A field robot's nose carries a lidar, a camera and a thin sheet mask over both. Measure from the upright nose face, forward positive, with heights from the ground. The lidar, 76 mm across and 0.42 kg, stands at 461 high with its axis 30 behind the face; four M4 holes on a 40 square open downward. The floor below it rises from 428 at the face to 460, 72 behind. The 0.23 kg camera looks forward at 378, its screws 102 apart. The nose has closed M4 rivet nuts for them, and four more at 82 either side of the middle, 360 and 410 high. Leads leave the nose at 378 in the middle and at 408, 62 to the right as seen from the front, through grommets that stand 2 proud and are 21 across. The mask's inner face leans back 8° and passes 52 in front at 300 high; five M4 screws, 52 apart, enter it at 315. Dust, rain and shaking are normal; 120 a year.

Lidar, camera and mask have to agree with one another, so one piece locates all three. A strip of 3 mm S235, 230 mm wide, is laser-cut and folded: a shelf at the top, a wall against the nose, a ledge forward and a lip that leans with the mask.

The shelf runs 65 mm back from the wall's front, enough for the lidar's rear screws, and its underside stays about 2 mm above the rising floor. The lidar is screwed on from below before the bracket goes onto the nose.

Four M4 screws at ±82 mm hold the wall; the camera's two pass through it into the nose as well. Holes of 24 mm clear the grommets. Once the mask is on, no spanner reaches behind the lip, so its five 6 mm holes take closed M4 rivet nuts. Powder coat protects it outdoors.

CAD program (CadQuery, mm):

```python
"""Pod bracket. The origin is on the ground under the hull's middle: the nose face is at y = -900, forward is -y, and +x is to the right as seen from the front."""

from math import cos, radians, sin, tan
import cadquery as cq

BODY_LENGTH = 1800
SKIN = 2  # the hull's sheet; END_Y is to the nose's inner face, WELL_Z to the floor's top
END_Y = BODY_LENGTH / 2 - SKIN
WELL_Z = 460
POD_Y = -952
POD_Z = 300
POD_LEAN = 8
POD_SCREWS = [(x, 15) for x in range(-104, 105, 52)]
POD_BRACKET_W, POD_BRACKET_T, POD_LEDGE_Z = 230, 3, 334
POD_BRACKET_SCREWS = [(x, z) for x in (-82, 82) for z in (360, 410)]
LIDAR_PITCH = 40
POD_LIDAR_Y = -870
CAMERA_Z = 378
CAMERA_PITCH = 102
CAMERA_SCREWS = [(s * CAMERA_PITCH / 2, CAMERA_Z) for s in (-1, 1)]
POD_LEADS, POD_LEAD_HOLE = [(0, CAMERA_Z), (62, 408)], 24
CLEAR = {3: 3.4, 4: 4.5, 5: 5.5, 6: 6.6, 8: 9, 10: 11, 12: 13.5}
RIVET_HOLE = {4: 6, 5: 7, 6: 9}


def along(points):
    """Picks the edges that run along x through the given (y, z) points."""
    return lambda e: any((e.Center() - cq.Vector(0, *p)).Length < 0.01 for p in points)


def front(y):
    """The plane at y that looks toward -y; its coordinates are (x, z)."""
    return cq.Workplane("XZ", origin=(0, y, 0))


def top(z):
    return cq.Workplane("XY", origin=(0, 0, z))


lean = radians(POD_LEAN)
POD_FACE = cq.Plane(origin=(0, POD_Y, POD_Z), xDir=(1, 0, 0), normal=(0, -cos(lean), sin(lean)))
NOSE_Y = -END_Y - SKIN
POD_SHELF_Z = WELL_Z + 1

t = POD_BRACKET_T
wall = NOSE_Y - t
shelf_end = POD_LIDAR_Y + 32
lip_end = (POD_Y + 3 * sin(lean), POD_Z + 3 * cos(lean))
lip_y = POD_Y + (POD_LEDGE_Z - POD_Z) * tan(lean)
lip_back_y = POD_Y + (POD_LEDGE_Z - t - POD_Z) * tan(lean) + t / cos(lean)

# the sharp corners of the strip's two faces, from the shelf to the lip
face = [(wall, POD_SHELF_Z), (wall, POD_LEDGE_Z), (lip_y, POD_LEDGE_Z)]
back = [(NOSE_Y, POD_SHELF_Z - t), (NOSE_Y, POD_LEDGE_Z - t), (lip_back_y, POD_LEDGE_Z - t)]

bracket = (
    cq.Workplane("YZ")
    .polyline([
        (shelf_end, POD_SHELF_Z),
        *face,
        lip_end,
        (lip_end[0] + t * cos(lean), lip_end[1] - t * sin(lean)),
        *reversed(back),
        (shelf_end, POD_SHELF_Z - t),
    ])
    .close()
    .extrude(POD_BRACKET_W / 2, both=True)
)

# bends: inner radius t, outer radius 2 t
bracket = bracket.edges("|X").filter(along([back[0], face[1], back[2]])).fillet(t)
bracket = bracket.edges("|X").filter(along([face[0], back[1], face[2]])).fillet(2 * t)

bracket = (
    bracket
    .copyWorkplane(cq.Workplane(POD_FACE))
    .pushPoints(POD_SCREWS)
    .hole(RIVET_HOLE[4], t + 1)
    .copyWorkplane(front(wall))
    .pushPoints(POD_BRACKET_SCREWS + CAMERA_SCREWS)
    .hole(CLEAR[4], t)
    .copyWorkplane(front(wall))
    .pushPoints(POD_LEADS)
    .hole(POD_LEAD_HOLE, t)
    .copyWorkplane(top(POD_SHELF_Z))
    .center(0, POD_LIDAR_Y)
    .rarray(LIDAR_PITCH, LIDAR_PITCH, 2, 2)
    .hole(CLEAR[4], t)
)

result = bracket
```
